This rotating shaft carries an antenna on a horizontal axis. Distances run from its front face.

- Front: an antenna flange, 10 thick, with a spigot 46.96 x 4 mm, six M4 screws and a 4 mm pin on a 56 circle.
- Lip seal for a 65 mm shaft: 45 to 53.
- Angular contact bearings, 60 bore: 56 to 66 and 88.5 to 98.5, pushed on from behind and clamped by an M60 x 1.5 nut, 8 long.
- Rear, at 123: reducer with spigot 30.98 x 1.5 and twelve M3 threads on a 40 circle. Its screws go in from the front.
- A 17 mm coaxial tube passes through the centre; its 32 mm flange, with three M3 screws on a 25 circle, bears on this part from the front.
- Load: 10 kg, 160 mm ahead of the front face; 54 N m peak torque.
- Indoors, front end exposed.
- 30 a year.

The reducer's screws must be reached from the front, so the spindle is a cup: a 47 mm bore that ends at a floor 8 mm thick. M3 heads on the 40 circle reach 45.5 mm and pass down it. The bore also takes the flange's spigot.

It is turned from 303 stainless, which cuts well and needs no coating on the exposed neck or the seal's track. The 65 mm neck forms a 2.5 mm shoulder for the front bearing. Behind it come the 60 mm seat, a relief groove, the nut's thread and a 54 mm tail.

The tail has the thinnest wall, 3.5 mm. At 54 N m its shear is 54,000 / 13,170 = 4.1 MPa. The bearing seat is ground to js5, true to the reducer's recess, because the reducer has no bearing of its own.

Six M4 threads and a 3.98 mm pin hole in the front face hold and clock the flange.

The model, in build123d:

```python
"""Spindle. Its axis is z, which points to the rear; the front face is at z = -44, so the brief's distances are z + 44."""

import math
from build123d import *

UP, DOWN, REAR, FRONT, FAR, NEAR = (0, 0, 1), (0, 0, -1), (1, 0, 0), (-1, 0, 0), (0, 1, 0), (0, -1, 0)
SMA = 6.35  # 1/4-36 UNS, the thread of an SMA bulkhead
PITCH = {3: 0.5, 4: 0.7, 5: 0.8, 6: 1, SMA: 0.706, 8: 1.25, 10: 1.5, 12: 1.75, 16: 1.5, 24: 1.5}
CLEARANCE = {3: 3.4, 4: 4.5, 5: 5.5, 6: 6.6, 8: 9, 10: 11}
LEAD_IN = 0.5
PIN_L = 16
PIN_SEAT = 3.98
DECK = 190
MAST_X = 475
MAST_W = 125
ROLL_Z = 978
HOUSING_L = 80
DRIVE_PLATE_T = 12
ROLL_BEARING, ROLL_BEARING_X, ROLL_SPACER_L, ROLL_SEAL = (60, 78, 10), 12, 22.5, (65, 80, 8)  # 71812
SPINDLE_NUT_X = ROLL_BEARING_X + 2 * ROLL_BEARING[2] + ROLL_SPACER_L
NECK_L, SPINDLE_BORE, SPINDLE_WALL = 44, 47, 8
WAVE_FLANGE_T = 7
WAVE_OUT = 20
WAVE_PILOT = 31
WAVE_X = HOUSING_L + DRIVE_PLATE_T + WAVE_FLANGE_T
SPINDLE_END = WAVE_X - WAVE_OUT
SPINDLE_FLOOR = SPINDLE_END - SPINDLE_WALL
TUBE_D = 17
FLANGE_T = 10
SPINDLE = ([(ROLL_SEAL[0], -NECK_L, ROLL_BEARING_X), (ROLL_BEARING[0], ROLL_BEARING_X, SPINDLE_NUT_X - 1), (57.6, SPINDLE_NUT_X - 1, SPINDLE_NUT_X + 2),
            (ROLL_BEARING[0], SPINDLE_NUT_X + 2, SPINDLE_NUT_X + 10), (54, SPINDLE_NUT_X + 10, SPINDLE_END)],
           [(SPINDLE_BORE, -NECK_L, SPINDLE_FLOOR), (TUBE_D, SPINDLE_FLOOR, SPINDLE_END - 2), (WAVE_PILOT, SPINDLE_END - 2, SPINDLE_END)])


def spot(point, way=UP, x=None):
    return Plane(origin=point, z_dir=way, x_dir=x or (FAR if abs(way[0]) == 1 else REAR)).location


def ring(at, pcd, angles):
    return [at * Pos(pcd / 2 * math.cos(math.radians(a)), pcd / 2 * math.sin(math.radians(a))) for a in angles]


def evenly(count, first=0):
    return [first + 360 * k / count for k in range(count)]


def raised(spots, by):
    return [at * Pos(0, 0, by) for at in spots]


def within(frame, spots):
    return [frame * at for at in spots]


HEAD = Pos(MAST_X - MAST_W / 2, 0, DECK + ROLL_Z)
ROLL_AXIS = spot((0, 0, 0), REAR)
FLANGE = HEAD * spot((-NECK_L - FLANGE_T, 0, 0), FRONT, NEAR)
OUTPUT_BOLTS = ring(spot((SPINDLE_END, 0, 0), FRONT), 40, evenly(12))
TUBE_BOLTS = ring(spot((0, 0, SPINDLE_FLOOR), DOWN), 25, evenly(3))
FLANGE_BOLTS = ring(Pos(0, 0, -FLANGE_T), 56, evenly(6, 15))
FLANGE_PIN = ring(Pos(0, 0, -FLANGE_T), 56, [105])
HANGING = (Align.CENTER, Align.CENTER, Align.MAX)


def drilled(spots, d, depth, above=0):
    with Locations(*raised(spots, above)):
        Cylinder(d / 2, depth + above, align=HANGING, mode=Mode.SUBTRACT)


def coned(spots, d, mouth):
    with Locations(*spots):
        Cone(d / 2, mouth / 2, (mouth - d) / 2, align=HANGING, mode=Mode.SUBTRACT)


def seat(at, d, depth):
    drilled([at], d, depth)
    coned([at], d, d + 2 * LEAD_IN)


def tapped(spots, m, depth, above=0):
    """A blind thread; its core hole goes three pitches further."""
    drilled(spots, m, depth, above)
    drilled(spots, m - PITCH[m], depth + 3 * PITCH[m])


def cleared(spots, m, thickness):
    """Clearance holes through what lies on the tapped face."""
    drilled(raised(spots, thickness), CLEARANCE[m], thickness)


def revolved(corners, at=Pos(), mode=Mode.ADD):
    plane = Plane(at)
    revolve(Face(Wire.make_polygon([plane.from_local_coords((r, 0, z)) for r, z in corners])), Axis(plane.origin, plane.z_dir), mode=mode)


def contour(steps, outside=True, lead=LEAD_IN):
    """(r, z) along a row of diameters, with a chamfer on each edge that stands out."""
    sense, points = 1 if outside else -1, []
    for k, (d, z0, z1) in enumerate(steps):
        rises = [sense * (d - steps[n][0]) / 2 if 0 <= n < len(steps) else lead for n in (k - 1, k + 1)]
        points += [(d / 2 - sense * lead, z0), (d / 2, z0 + lead)] if rises[0] >= lead else [(d / 2, z0)]
        points += [(d / 2, z1 - lead), (d / 2 - sense * lead, z1)] if rises[1] >= lead else [(d / 2, z1)]
    return [p for k, p in enumerate(points) if k == 0 or p != points[k - 1]]


def turned(outside, inside=(), at=Pos(), lead=LEAD_IN):
    bore = contour(inside, False, lead) if inside else [(0, outside[0][1]), (0, outside[-1][2])]
    if bore[-1][1] < outside[-1][2]:  # a blind bore
        bore = bore[:-2] + [(inside[-1][0] / 2, inside[-1][2]), (0, inside[-1][2]), (0, outside[-1][2])]
    revolved(contour(outside, True, lead) + bore[::-1], at)


with BuildPart() as spindle:
    turned(SPINDLE[0], SPINDLE[1][:1])
    for d, z0, z1 in SPINDLE[1][1:]:
        seat(Pos(0, 0, z1), d, z1 - z0)
    cleared(within(ROLL_AXIS.inverse(), OUTPUT_BOLTS), 3, SPINDLE_WALL)
    drilled(TUBE_BOLTS, 3, SPINDLE_WALL)
    nose = (HEAD * ROLL_AXIS).inverse() * FLANGE
    tapped(within(nose, FLANGE_BOLTS), 4, 8)
    drilled(within(nose, FLANGE_PIN), PIN_SEAT, PIN_L / 2 + 1)

result = spindle.part
```
